Between the motor and the main brush of a robot vacuum, one gear bridges a gap in the train without changing the ratio. Please design it.

It turns freely on a fixed, hardened 2 mm pin between two case faces 12 mm apart. Measured from the lower face, the driving pinion's teeth lie from 0.3 to 5.9 mm and the driven wheel's from 0.5 to 5.5 mm. On one side is an acetal pinion: 13 teeth, shift +0.3, 10.38 mm away. In line on the other side is a wheel of glass-filled nylon: 39 teeth, shift −0.3, 17.82 mm away. All are module 0.6, 20°.

The pinion runs at 12,000 rpm with 9 mN m, and 50 mN m when the brush jams. The box is greased and closed. Volume: 60,000 a year.

Both centre distances lead to 21 teeth without profile shift: 2 × (10.38 − 0.18) / 0.6 − 13, and 2 × (17.82 + 0.18) / 0.6 − 39.

The gear meets acetal at high speed and also has to be its own bearing. Acetal on acetal wears, so this one is plain nylon, moulded and run in grease.

The two tooth forces add up on the pin. In normal running they are 2 × 9 / 3.9 = 4.6 N, and in a jam 26 N. With 0.1 mm of play, a bore only as long as the teeth would let the gear tilt by about 1°. A hub therefore extends it to 11.7 mm, almost the full gap, with 0.15 mm of play at each end. The mean pressure is then 4.6 / (2 × 11.7) = 0.2 MPa. The bore is 2.1 mm.

A ring-shaped recess, 3 mm deep, leaves a 2 mm web and keeps rim and hub near 1.5 mm thick, so the teeth shrink evenly.

The part in CadQuery (millimetres):

```python
"""Idler. It turns about z; the lower case face lies at z = 2 (CASE_WALL), the upper one at z = 14 (CASE_H)."""

from math import acos, cos, degrees, pi, radians, sin, tan
import cadquery as cq

DRAFT = 0.6
MODULE = 0.6
BACKLASH = 0.1
IDLER_TEETH = 21
FACE = 5
GEAR_PIN = 2
CASE_WALL = 2
CASE_H = 14


def teeth(count, start):
    """The outline of a 20 degree involute gear at z = start, with a tooth on +x."""
    angle, pitch_r = radians(20), MODULE * count / 2
    base, tip, root = pitch_r * cos(angle), pitch_r + MODULE * 0.95, pitch_r - MODULE * 1.25
    involute = lambda r: tan(acos(base / r)) - acos(base / r)
    at_base = (MODULE * pi / 2 - BACKLASH / 2) / (2 * pitch_r) + involute(pitch_r)
    half = lambda r: degrees(at_base - involute(max(r, base)))
    middle = (pitch_r + tip + root) / 3
    outline = cq.Workplane("XY", origin=(0, 0, start)).moveTo(*polar(root, -half(root)))
    for k in range(count):
        a = 360 * k / count
        if k:
            outline = outline.lineTo(*polar(root, a - half(root)))
        outline = (
            outline.threePointArc(polar(middle, a - half(middle)), polar(tip, a - half(tip)))
            .lineTo(*polar(tip, a + half(tip)))
            .threePointArc(polar(middle, a + half(middle)), polar(root, a + half(root)))
        )
    return outline.close()


def polar(r, angle):
    return r * cos(radians(angle)), r * sin(radians(angle))


LOW = CASE_WALL + 0.5
GEAR_LO, GEAR_TOP = CASE_WALL + 0.15, CASE_H - 0.15

recess = (
    cq.Workplane("XZ")
    .polyline([(2.5, LOW), (4.1, LOW), (3.9, LOW + 3), (2.6, LOW + 3)])
    .close()
    .revolve(360, (0, 0, 0), (0, 1, 0))
)
lower_hub = cq.Workplane("XY", origin=(0, 0, GEAR_LO)).circle(4.6 / 2).extrude(LOW - GEAR_LO)
upper_hub = (
    cq.Workplane("XY", origin=(0, 0, LOW + FACE))
    .circle(5.2 / 2)
    .extrude(GEAR_TOP - LOW - FACE, taper=DRAFT)
)

gear = (
    teeth(IDLER_TEETH, LOW)
    .extrude(FACE)
    .cut(recess)
    .union(lower_hub)
    .union(upper_hub)
    .faces("<Z")
    .workplane(origin=(0, 0, GEAR_LO))
    .hole(GEAR_PIN + 0.1)
)

result = gear
```
